Each road wheel and top roller of a rubber-tracked stair climber is a twin wheel that turns with its axle, and this housing holds the axle's two sealed bearings, 25 × 52 × 15 mm, with a little end float. The two wheels' inner faces are 84 mm apart, and their hubs need a few millimetres of that at each end. The track's guide lugs pass between the wheels and come within 40 mm of the axle's centre.

A steel bracket, up to 80 mm wide across the machine, meets the housing from above or below and is welded to it. When the machine balances on one stair nosing, a single housing carries 14.4 kN, and steering adds side load. It works in rain and grit. The yearly need is 1,200.

With 84 mm between the wheels, I make the housing 76 mm long, which leaves 4 mm at each end for the hubs. The bearings then sit as far apart as they can, about 61 mm between centres, and that helps against side load. On a single nosing each carries 7.2 kN, just under the 7.8 kN static rating of this size; side load can take it over that, which is to be tested.

The outside is 66 mm. That leaves 7 mm of wall round the 52 mm seats, and 7 mm of air to the guide lugs. Between the seats the bore narrows to 46 mm, so that each outer ring has a 3 mm shoulder. The seats are 15.1 mm deep, which gives the pair 0.2 mm of float.

It is turned from S355 tube, which welds well. Welding on the bracket pulls a thin ring out of round, so both seats are finish-bored afterwards.

The part in CadQuery (millimetres):

```python
"""Roller tube."""

import cadquery as cq

BEARINGS = {"6204": (20, 47, 14), "6205": (25, 52, 15), "6207": (35, 72, 17), "6009": (45, 75, 16), "6010": (50, 80, 16), "6211": (55, 100, 21)}  # ISO 15, sealed
FLOAT = 0.2
ROLLER = dict(bearing="6205", tube_d=66, tube_l=76)
edge = 0.5  # every outer corner gets a lead-in

kind = ROLLER

_, outer, wide = BEARINGS[kind["bearing"]]
seat = (outer, wide + FLOAT / 2)
tube = (
    cq.Workplane("XY")
    .circle(kind["tube_d"] / 2)
    .circle((outer - 6) / 2)
    .extrude(kind["tube_l"])
    .faces(">Z").workplane().hole(*seat)
    .faces("<Z").workplane().hole(*seat)
)
tube = tube.faces("<Z or >Z").edges().chamfer(edge)
tube = tube.edges(cq.selectors.RadiusNthSelector(0)).chamfer(edge)

result = tube
```
